- A plastic bucket full of balls turns by hand on a lid. This piece sits between them, carries the bucket and leads cables to the axis.
- Datum: the turning axis and the underside; x points to the ball outlet.
- Below: a washer 168 mm across, in a recess of the lid that is 186 mm square.
- Pivot sleeve: 70 mm outside, 54 mm bore, enters the underside by 1 mm.
- Above: the bucket's floor, 12 mm over the datum, with a wooden plate inside it.
- A gearmotor, 37 mm across, hangs down through the middle.
- The outlet pipe is held by two M3 screws from above, at x = 72 and 82 mm; they are undone for service.
- Two leads of up to 3 mm come in from the rim at 30 degrees.
- Load: 24 N of weight and up to 5 N m of turning.
- Yearly need: 500.

The ring has to hold screws from both sides and run flat on the washer. Plywood 12 mm thick does both, and a router cuts everything in it. At 176 mm across it covers the washer and stays 5 mm clear of the recess.

The middle hole is 40 mm for the 37 mm motor. A 70.2 mm recess, 1 mm deep, centres the sleeve. Three pilot holes at 31 mm radius lie over the sleeve's wall, and four at 58 mm take screws from the plate in the bucket.

The leads run in a channel 8 mm wide and 8 mm deep in the underside, so the washer closes it and 4 mm of wood stays above. It leaves at 30 degrees, midway between two sleeve screws.

The pipe's screws are undone for service, and wood threads would wear out. They get brass inserts in 4.4 mm holes, set from below in 7.5 mm wells, so that the screws pull the flanges against the wood.

CAD program (OpenSCAD, mm):

```openscad
// Ring.

$fn = 96;

ST35_PILOT = 2.5;
RING_D = 176;
RING_T = 12;
SLEEVE_D = 70;
SLEEVE_IN = 1;
SLEEVE_SCREWS = [for (a = [90, 210, 330]) 31 * [cos(a), sin(a)]];
CHANNEL_W = 8;
CHANNEL_DEEP = 8;
CHANNEL_ANGLE = 30;
BUCKET_HOLE = 40;
FLOOR_SCREWS = [for (a = [55, 135, 225, 305]) 58 * [cos(a), sin(a)]];
PIPE_SCREWS_X = [72, 82];
INSERT_D = 4.5;
INSERT_WELL = [7.5, 4.5];  // diameter, depth

eps = 0.01;
THROUGH = RING_T + eps;

// A hole that goes up from the bottom face.
module drill(d, depth) {
    translate([0, 0, -eps])
        cylinder(d = d, h = depth + eps);
}

difference() {
    cylinder(d = RING_D, h = RING_T, $fn = 360);

    drill(BUCKET_HOLE, THROUGH, $fn = 180);
    drill(SLEEVE_D + 0.2, SLEEVE_IN, $fn = 180);

    // channel for the two leads
    rotate([0, 0, CHANNEL_ANGLE])
        translate([0, -CHANNEL_W / 2, -eps])
            cube([RING_D, CHANNEL_W, CHANNEL_DEEP + eps]);

    for (p = concat(FLOOR_SCREWS, SLEEVE_SCREWS))
        translate(p)
            drill(ST35_PILOT, THROUGH);

    for (x = PIPE_SCREWS_X)
        translate([x, 0, 0]) {
            drill(INSERT_D - 0.1, THROUGH);
            drill(INSERT_WELL[0], INSERT_WELL[1]);
        }
}
```
